The closed end of our gate-valve housing needs a wall that also carries the gate's end stop.

It sits between two 304 rails with inner faces 128 mm apart and two 304 walls with inner faces 22 mm apart. Its inner face lies 60 mm from the bore axis. The walls run on to 73 mm, which is the room available.

The stop is a 3 mm thick disc at the centre of the inner face, on a shim chosen between 0.2 and 1.8 mm for each valve. A vented M4 × 10 screw holds both, so it reaches 5.2 to 6.8 mm into the wall. The gate strikes the stop squarely at each closing, 40,000 times between services.

High vacuum is on the inside and atmosphere on the outside; the housing bakes at 200 °C. Quantity: 1,000 a year.

A plain block closes the end, and its thickness follows from the stop screw. Atmosphere pushes with only 0.1 × 128 × 22 = 282 N.

The thread must be blind, because a through hole would let air into the vacuum. The screw reaches in by up to 6.8 mm with the thinnest shim, so I give it 8 mm of M4 thread. The tap drill goes on to 10 mm. The drill's point takes another 1 mm. In a 12 mm wall that leaves 1 mm of solid metal behind the point, which is plenty against atmosphere on a 3.3 mm hole. The vented screw lets the space at the bottom pump out.

The part is sawn to 128 mm from 22 × 12 mm flat bar in 304, which welds to the rails and walls. The bar's own section fills the gap between the walls, so drilling and tapping the centre hole is the only machining. With the inner face at 60 mm, the outer face ends at 72 mm, and the walls overhang it by 1 mm as a ledge for stitch welds.

The model, in build123d:

```python
"""End wall. Its inner face, 60 mm from the bore axis, is z = 0, and z points into the housing."""

from build123d import *

TAP_DRILL = {3: 2.5, 4: 3.3, 6: 5, 8: 6.8}
BODY_W = 142
SEAT_Y = 11
RAIL_T, RAIL_INSET = 6, 1
RAIL_Z = BODY_W / 2 - RAIL_INSET - RAIL_T
END_T = 12
STOP_THREAD = 8
CUT = Mode.SUBTRACT


def disc(d, z0, z1, mode=Mode.ADD):
    with Locations((0, 0, (z0 + z1) / 2)):
        Cylinder(d / 2, abs(z1 - z0), mode=mode)


def block(xs, ys, zs, mode=Mode.ADD):
    with Locations(tuple(sum(span) / 2 for span in (xs, ys, zs))):
        Box(*(abs(b - a) for a, b in (xs, ys, zs)), mode=mode)


def both(size):
    return -size / 2, size / 2


def tapped(d, mouth, end):
    """A blind thread, with the tap drill's hole half a diameter deeper."""
    disc(d, mouth, end, CUT)
    disc(TAP_DRILL[d], mouth, end + (d if end > mouth else -d) / 2, CUT)


with BuildPart() as p:
    block(both(2 * RAIL_Z), both(2 * SEAT_Y), (-END_T, 0))
    tapped(4, 0, -STOP_THREAD)

result = p.part
```
